A wide terminal box has to sit on a narrower neck on top of a motor, and this piece joins them. Origin: the box's middle; x along the motor.

The neck's top runs from x = -42 to 116 and is 136 wide. It has M8 threads at (-28, ±52) and (102, ±30). Round these and the earth screw it has 1 mm stops, 15 mm across like the box's, on which the plate stands over a sponge gasket. The box's underside is about 276 x 234. Its four M8 screws, with a patch that locks and seals the thread, come down from inside at (±100, ±92), and it stands on 2.8 mm stops over a sponge gasket that needs a flat surface.

Leads pass through a window of 26 x 56 with 7 mm corners, centred at x = 70.5. An M8 earth screw passes at (79, 40). Box and cables weigh about 20 kg. Splashes, IP55; earth contact through the joints. 300 a year.

The box's screws lie up to 58 mm beyond the neck's edge, where the neck has no metal to take them. So the plate itself has to hold their threads. These go right through and are open to splashes from below, so the screws' patch has to seal them. S355 gives strong M8 threads, and 15 mm of thickness gives nearly two diameters of them. The bending is slight: the plate rests on the neck's stops, so 200 N acts at 100 - 28 = 72 mm, and on a section of 188 x 15, less the two countersinks, that is 2.0 MPa.

The outline is 243 x 224, inside the box's foot and outside all four screws. The plate is held to the neck by countersunk M8 screws, whose heads lie flush so that the sponge above stays flat. The window repeats the neck's, and the earth screw has a 9 mm clearance hole.

Everything is a flat profile with round holes, so it is laser-cut, then drilled, countersunk and tapped in a jig, and painted. The threads and a 17 mm spot under each stop are masked, since paint there would break the earth contact: on top round the box's four screws and the earth screw, beneath round the neck's four screws and the earth screw.

The model, in FreeCAD:

```python
"""Adapter plate."""

import FreeCAD as App
import Part
from FreeCAD import Vector

CLEARANCE = {2: 2.2, 3: 3.4, 4: 4.5, 5: 5.5, 6: 6.6, 8: 9, 12: 13}
WINDOW_Z = 33  # the leads' window, from the housing's far end
ADAPTER, ADAPTER_SCREWS = (243, 224, 15), [(x, y) for x, side in ((-28, 52), (102, 30)) for y in (-side, side)]


def corners(xs, y):
    return [(x, side * y) for x in xs for side in (-1, 1)]


# The large terminal box; x from the middle of the box
BOX_Z = 103.5  # of the box's middle, from the housing's far end
WINDOW = (26, 56)
FLOOR_SCREWS = corners((-100, 100), 92)
EARTH = (79, 40)  # its screw goes down into the housing


def rounded(length, width, height, radius, at=(0, 0)):
    box = Part.makeBox(length, width, height, Vector(at[0] - length / 2, at[1] - width / 2, 0))
    upright = [e for e in box.Edges if e.BoundBox.ZLength > height / 2]
    return box.makeFillet(radius, upright)


def plain(d, depth):
    """A through hole, pointing down from z = 0, like the holes below."""
    return Part.makeCylinder(d / 2, depth, Vector(0, 0, -depth))


def countersunk(d, depth):
    head, shank = 1.12 * d, CLEARANCE[d] / 2  # ISO 10642
    sink = head - shank
    cone = Part.makeCone(shank, head, sink, Vector(0, 0, -sink))
    return cone.fuse(Part.makeCylinder(shank, depth - sink, Vector(0, 0, -depth)))


def on(tool, points, z):
    return [tool.translated(Vector(x, y, z)) for x, y in points]


length, width, thickness = ADAPTER
part = rounded(length, width, thickness, 4)
part = part.cut(rounded(*WINDOW, thickness, 7, at=(BOX_Z - WINDOW_Z, 0)))
part = part.cut(on(countersunk(8, thickness), ADAPTER_SCREWS, thickness))
part = part.cut(on(plain(8, thickness), FLOOR_SCREWS, thickness))
part = part.cut(on(plain(CLEARANCE[8], thickness), [EARTH], thickness))

result = part
Part.show(result)
```
